- Closing piece of a vacuum relief valve in a pool hose. It should open at 250 mbar and pass 100 L/min when the hose is blocked.
- Heights are from the hose's axis, up a branch of about 36.6 mm bore.
- Seat above it: a flat ring with a 25 mm bore, at 40 mm. The user can shift it 3 mm up or down.
- Guide below it: a 9 mm post with its top at 28 mm and a 4.3 mm hole right through.
- Spring: 14 mm outside, 1 mm wire, 31.5 mm free length, 0.885 N/mm. It stands round the post on a floor at 21 mm.
- Travel: 8 mm from shut with the seat at 40 mm, then a firm stop.
- It must slide freely in chlorinated water without grease. 50,000 per year.

The opening pressure fixes where the spring must sit. On a 25 mm seat 250 mbar makes 12.3 N, so the spring has to be squeezed by 14 mm to a length of 17.5 mm. Its upper end then lies at 38.5 mm, only 1.5 mm below the seat's face. To make room the middle of the disc is dished up by 1 mm into the seat's bore, and the spring sits in the hollow below, which also centres it.

The disc is 28 mm across and 2.5 mm thick. It overlaps the seat by 1.5 mm all round and leaves a ring-shaped way to the branch's wall. At 8 mm of travel the gap at the seat is π × 25 × 8 = 628 mm², more than the bore itself.

A 4 mm stem slides in the guide. For draft it thins to 3.7 mm near its tip, so it has 0.15 mm round it at the boss and 0.3 mm at the tip. A 9 mm boss inside the spring meets the post after 8 mm and is the stop. Acetal, moulded, slides well in water, and the mould forms the sealing face without a parting line.

CAD program (CadQuery, mm):

```python
"""Poppet. Lets water into the hose when the vacuum overcomes its spring"""

import cadquery as cq

bridge_z = 21
guide_d = 9
guide_top = 28
seat_z = 40
poppet_d = 28
poppet_t = 2.5
poppet_stem_d = 4
poppet_lift = 8
spring_d = 14
poppet_dish = 1  # the poppet's middle rises into the seat's bore, and the spring sits in its hollow

stop, stem = guide_top + poppet_lift, poppet_stem_d / 2
back, hollow, crown = seat_z - poppet_t, spring_d / 2 + 0.3, seat_z + poppet_dish
poppet = (
    cq.Workplane("XZ")
    .polyline([
        (0, bridge_z - 3), (stem - 0.6, bridge_z - 3), (stem - 0.15, bridge_z - 2), (stem, stop),
        (guide_d / 2 - 0.2, stop), (guide_d / 2, back + poppet_dish),
        (hollow, back + poppet_dish), (hollow + 0.5, back), (poppet_d / 2 - 0.1, back), (poppet_d / 2, seat_z),
        (hollow + poppet_t, seat_z), (hollow + 0.5, crown), (stem + 0.3, crown), (stem, stop + 2), (0, stop + 2),
    ])
    .close()
    .revolve(360, (0, 0, 0), (0, 1, 0))
)

result = poppet
```
